We need the sheet for a servo motor's stator stack, 43 mm long. All sizes are from the motor's axis.

The rotor inside has eight magnet poles, measures 69.6 mm across and puts about 0.8 T into the gap. Twelve coils are needle-wound, each round its own tooth. A coil side takes 68 mm², and the needle needs a lane of 2.3 mm plus insulation of 0.25 mm on each wall.

An aluminium housing, bored to 116 mm, is heated to 200 °C and shrunk over the stack. It must still grip at 110 °C. Two brake leads in a sleeve, about 4 mm across, have to pass the stack lengthwise at the top.

The field alternates at 200 Hz at 3,000 rpm. Production takes 1.72 million sheets a year.

A field that changes at 200 Hz calls for thin sheet, and 1.72 million pieces pay for a progressive die. I use M400-50A, 0.5 mm thick, so 86 sheets make the stack.

The bore is 71 mm, which leaves 0.7 mm round the rotor. Each tooth gathers the flux of 71π/12 = 18.6 mm of bore. At 10 mm wide it carries 0.8 x 18.6/10, about 1.5 T, near the useful limit of this steel. The slot mouths are 3.4 mm, enough for the needle's lane and its insulation.

The outside is 116.2 mm. Of that 0.2 mm interference, 116 x 11e-6 x 90 = 0.115 mm goes at 110 °C, and the rest still grips.

The leads get an open channel 5 mm wide. It lies behind a tooth, where the tooth's root adds iron under the cut; behind a slot there are only about 5 mm of iron in all.

CAD program (CadQuery, mm):

```python
"""Stator lamination."""

import math
import cadquery as cq

SHEET = 0.5
STACK_D, SHRINK_FIT = 116, 0.2
CHANNEL_AT, CHANNEL_W = 56, 5  # way of the brake leads
TEETH, BORE_D, TOOTH_W, SLOT_MOUTH = 12, 71, 10, 3.4
TIP_BACK, SLOT_FLOOR, SLOT_R = 37.5, 51.2, 0.7  # along the tooth, from the axis


def slope(degrees):
    return math.tan(math.radians(degrees))


def turned(point, degrees):
    c, s = math.cos(math.radians(degrees)), math.sin(math.radians(degrees))
    return (point[0] * c - point[1] * s, point[0] * s + point[1] * c)


HALF_PITCH = 180 / TEETH
THROAT = TIP_BACK / math.cos(math.radians(HALF_PITCH)) - SLOT_MOUTH / 2 * slope(HALF_PITCH)


def slot_outline():
    """(x, y) round the slot that lies along +x, from its mouth in the bore."""
    flank = [turned((along, TOOTH_W / 2), -HALF_PITCH) for along in (TIP_BACK, SLOT_FLOOR)]
    side = [(BORE_D / 2 - 1.5, -SLOT_MOUTH / 2), (THROAT, -SLOT_MOUTH / 2), *flank]
    return [*side, (SLOT_FLOOR / math.cos(math.radians(HALF_PITCH)), 0), *[(x, -y) for x, y in reversed(side)]]


slot = (
    cq.Workplane("XY")
    .polyline(slot_outline())
    .close()
    .extrude(SHEET)
    .edges("|Z")
    .filter(lambda e: abs(e.Center().y) > SLOT_MOUTH)  # the four corners on the flanks
    .fillet(SLOT_R)
)

channel = (
    cq.Workplane("XY")
    .box(CHANNEL_W, STACK_D / 2 + 0.6 - (CHANNEL_AT - 2), SHEET, centered=(True, False, False))
    .edges("|Z and <Y")
    .fillet(1.5)
    .translate((0, CHANNEL_AT - 2, 0))
)

sheet = (
    cq.Workplane("XY")
    .circle((STACK_D + SHRINK_FIT) / 2)
    .circle(BORE_D / 2)
    .extrude(SHEET)
    .cut(channel)
)
for i in range(TEETH):
    sheet = sheet.cut(slot.rotate((0, 0, 0), (0, 0, 1), HALF_PITCH + i * 360 / TEETH))

result = sheet
```
